Vacuum reaches a gripper through a 6 mm polyurethane tube that is pushed into a port by hand. One seal between tube and port keeps outside air out.

1. The pocket is 8.8 mm in diameter and 2.7 mm long, measured from its inner floor to the flat face of a back ring. Its outer edge has a lead-in of 0.2 mm over 0.5 mm.
2. The tube passes through 6.2 mm holes on both sides and slides through the seal when it is fitted or removed.
3. Pressure inside is 40 to 85 kPa below atmosphere. The whole gripper may lose no more than 2 kPa in ten seconds from 60 kPa.
4. The seal must not push the back ring outward.
5. An assembler drops it in without looking which way it faces.
6. Oil mist is present.

Yearly need: 40,000.

Oil and a sliding tube point to NBR, compression moulded.

The gap between pocket and tube is (8.8 - 6) / 2 = 1.4 mm. The seal measures 9.2 mm outside and 5.4 mm inside, so it is 1.9 mm thick and is squeezed by 26%. That presses it on both tube and pocket without the help of air pressure.

Squeezed rubber has to go somewhere. The seal is 2.2 mm wide in a 2.7 mm pocket, and its section of 3.1 mm² fills about 80% of the 3.8 mm² available. It therefore swells lengthwise without loading the back ring.

The section is eight-sided, with 0.6 mm lands at lip and crest. The sloping flanks lead the tube in and let the lip yield. Both sides are the same, so it fits either way round. The mould parts at the lands, where the section reaches furthest in and out, so flash lies where it seals. It runs round the seal, not across it, and is trimmed to stand no more than 0.1 mm, which the squeeze of 1.9 - 1.4 = 0.5 mm takes up.

The part in CadQuery (millimetres):

```python
"""Tube seal. Origin in its middle, the same either way round; its crest seals in the pocket and its lip on the tube, and it has room to swell lengthwise"""

import cadquery as cq

SEAL_D, SEAL_LIP, SEAL_W, SEAL_LAND, SEAL_FACE = 9.2, 5.4, 2.2, 0.6, (7.2, 8.2)         # squeezed 26 % between pocket and tube

side = [(SEAL_LIP / 2, SEAL_LAND / 2), (SEAL_FACE[0] / 2, SEAL_W / 2), (SEAL_FACE[1] / 2, SEAL_W / 2), (SEAL_D / 2, SEAL_LAND / 2)]

result = (
    cq.Workplane("XZ")
    .polyline(side + [(r, -z) for r, z in side[::-1]])
    .close()
    .revolve(360, (0, 0), (0, 1))
)
```
